Inside an electric cylinder, this part joins the ball nut to the hollow rod, runs in the bore and keeps the rod from turning. Make 180 a year.

Datum: the nut flange's face; z points to the rod.
- Bore of the cylinder: 63 mm, with a keyway along its whole length at 90°, 10.4 mm wide, its roof 34.5 mm from the axis. Air passes the guide rings through it. Two guide rings, 60 mm inside and 5.6 mm wide, should sit as far apart as possible.
- Ball nut: body 40 mm in diameter and 41 mm long; six M6 screws on a 51 mm circle, at 0, 45, 135, 180, 225 and 315°. They reach 10 mm past the flange.
- Grease must reach the nut at z = 14, through a 10 x 28 mm key, 7.3 mm high, at 90°. The key's top is 34.3 mm from the axis.
- An 8 x 4 mm magnet sits at 270°, level with the key's middle at z = 23.
- Rod: M48 x 1.5 outside, 30 mm long. The air inside it must breathe.
- Thrust: 8.1 kN.

Every main surface is round, and the part moves with the rod, so it is turned from aluminium 6061. The guide rings touch the bore; the 62 mm body does not.

The length is 84 mm: a 54 mm bore for the nut, then a 30 mm socket with the rod's thread. The ring grooves start at z = 2 and 76, almost at the ends, so a side load on the rod meets a long base.

The nut's screw pattern leaves 90° and 270° free. The key's pocket is at 90°, with its floor 27 mm from the axis, and the magnet's pocket is opposite. A 4 mm hole in the key's pocket passes grease to the nut at z = 14. Another at z = 48, beyond the nut's body, lets the rod breathe.

The upper groove lies over the thread and leaves a ring of 60 by 48 mm, 1,018 mm². Even if all the thrust passed there, it would see 8 MPa.

CAD program (FreeCAD, mm):

```python
"""Piston."""

from math import cos, dist, radians, sin
import FreeCAD as App
import Part
from FreeCAD import Vector

TAP_DRILL = {3: 2.5, 5: 4.2, 6: 5, 8: 6.8, 10: 8.5, 12: 10.2}
RELIEF = 3  # width of the relief at the inner end of the rod's thread
LEAD_IN = 0.5
GREASE_WAY, VENT_WAY = 4, 4
DRILL_PAST = 2.5  # a blind hole is drilled this much deeper than it is tapped or reamed
LOWER_FORK_L = 118
SLEEVE_L = 158
SLEEVE_END = 10
PLATE_T = 16
NECK_L = 84
BLOCK_L = 36
NECK_LIP_L = 5
BODY_NIPPLE_Z = 47  # of the grease nipple, from the end of the cylinder's body; with the rod parked, 10 out from its inner stop, it stands over the hole in the key
EXTENDED = 10
SCREW_BEARING = (20, 47, 14)
RETAINER_T = 8
NUT_D = 40
NUT_FLANGE_T = 10
NUT_PCD = 51
NUT_ANGLES, NUT_THREAD = (0, 45, 135, 180, 225, 315), 12.5
BUFFER_T = 8
PISTON_D, PISTON_L, PISTON_THREAD, PISTON_SOCKET = 62, 84, 48, 30
GUIDE_RING = (60, 5.8)
GUIDE_RING_Z = (2, 76)
KEY = (10, 28, 7.3)
KEY_FLOOR = 27
KEY_Z = 23
MAGNET = (8, 4)
MAGNET_FLOOR = 26.6
PISTON_VENT_Z = 48  # airs the inside of the rod
TUBE_Z = LOWER_FORK_L + SLEEVE_END
RING_Z = TUBE_Z + SLEEVE_L
MOTOR_Z = RING_Z + SLEEVE_END
NECK_Z = MOTOR_Z + PLATE_T
BEARING_Z = NECK_Z + NECK_L + NECK_LIP_L
SCREW_Z = BEARING_Z + 2 * SCREW_BEARING[2]
BODY_Z = NECK_Z + NECK_L + BLOCK_L
PISTON_Z = SCREW_Z + RETAINER_T + BUFFER_T + NUT_FLANGE_T + EXTENDED
GREASE_Z = BODY_Z + BODY_NIPPLE_Z - PISTON_Z  # of the grease way through key, piston and nut, from the piston's underside


def chamfered(corners):
    """The line through corners (d, z) or (d, z, chamfer); the first and the last only give directions."""
    line = []
    for before, (d, z, *size), after in zip(corners, corners[1:], corners[2:]):
        for other in (before, after) if size else ():
            part = size[0] / dist((d / 2, z), (other[0] / 2, other[1]))
            line.append((d + (other[0] - d) * part, z + (other[1] - z) * part))
        line += [] if size else [(d, z)]
    return line


def outside(*corners):
    return chamfered([(0, corners[0][1]), *corners, (0, corners[-1][1])])


def inside(*corners):
    return chamfered([(2 * corners[0][0], corners[0][1]), *corners, (2 * corners[-1][0], corners[-1][1])])


def disc(d, z0, z1, edge=LEAD_IN):
    return outside((d, z0, edge), (d, z1, edge))


PISTON_OUTSIDE = disc(PISTON_D, 0, PISTON_L)
PISTON_INSIDE = inside((NUT_D, 0, LEAD_IN), (NUT_D, PISTON_L - PISTON_SOCKET), (PISTON_THREAD, PISTON_L - PISTON_SOCKET), (PISTON_THREAD, PISTON_L, 0.3))
PISTON_RELIEF = (PISTON_THREAD + 0.4, PISTON_L - PISTON_SOCKET, PISTON_L - PISTON_SOCKET + RELIEF)
PISTON_GROOVES = [(GUIDE_RING[0], z, z + GUIDE_RING[1]) for z in GUIDE_RING_Z]


def circle_of(pcd, angles):
    return [(pcd / 2 * cos(radians(a)), pcd / 2 * sin(radians(a))) for a in angles]


NUT_HOLES = circle_of(NUT_PCD, NUT_ANGLES)


def half_section(line):
    """The face between a line of (diameter, z) and the axis, to be revolved."""
    points = [Vector(0, 0, line[0][1]), *[Vector(d / 2, 0, z) for d, z in line], Vector(0, 0, line[-1][1])]
    return Part.Face(Part.makePolygon(points + points[:1]))


def turn(line):
    return half_section(line).revolve(Vector(0, 0, 0), Vector(0, 0, 1), 360)


def band(inner, outer, z0, z1):
    base = Vector(0, 0, z0)
    return Part.makeCylinder(outer / 2, z1 - z0, base).cut(Part.makeCylinder(inner / 2, z1 - z0, base))


def groove(d, z0, z1):
    return band(d, 2 * d, z0, z1)


def inner_groove(d, z0, z1):
    return Part.makeCylinder(d / 2, z1 - z0, Vector(0, 0, z0))


def slot(width, length, depth, y, z):
    """An upright slot with round ends, cut outwards from its floor at y."""
    r = width / 2
    h = length / 2 - r
    a, b = Vector(r, y, z - h), Vector(r, y, z + h)
    c, d = Vector(-r, y, z + h), Vector(-r, y, z - h)
    outline = Part.Wire([
        Part.LineSegment(a, b).toShape(),
        Part.Arc(b, Vector(0, y, z + h + r), c).toShape(),
        Part.LineSegment(c, d).toShape(),
        Part.Arc(d, Vector(0, y, z - h - r), a).toShape(),
    ])
    return Part.Face(outline).extrude(Vector(0, depth, 0))


piston = turn(PISTON_OUTSIDE).cut(turn(PISTON_INSIDE))
piston = piston.cut(inner_groove(*PISTON_RELIEF))
for seat in PISTON_GROOVES:
    piston = piston.cut(groove(*seat))
for x, y in NUT_HOLES:
    piston = piston.cut(Part.makeCylinder(6 / 2, NUT_THREAD, Vector(x, y, 0)))
    piston = piston.cut(Part.makeCylinder(TAP_DRILL[6] / 2, NUT_THREAD + DRILL_PAST, Vector(x, y, 0)))
piston = piston.cut(slot(*KEY, KEY_FLOOR, KEY_Z))
piston = piston.cut(Part.makeCylinder((MAGNET[0] + 0.1) / 2, PISTON_D / 2, Vector(0, -MAGNET_FLOOR, KEY_Z), Vector(0, -1, 0)))
for d, z in ((GREASE_WAY, GREASE_Z), (VENT_WAY, PISTON_VENT_Z)):
    piston = piston.cut(Part.makeCylinder(d / 2, PISTON_D, Vector(0, 0, z), Vector(0, 1, 0)))

result = piston.removeSplitter()
Part.show(result)
```
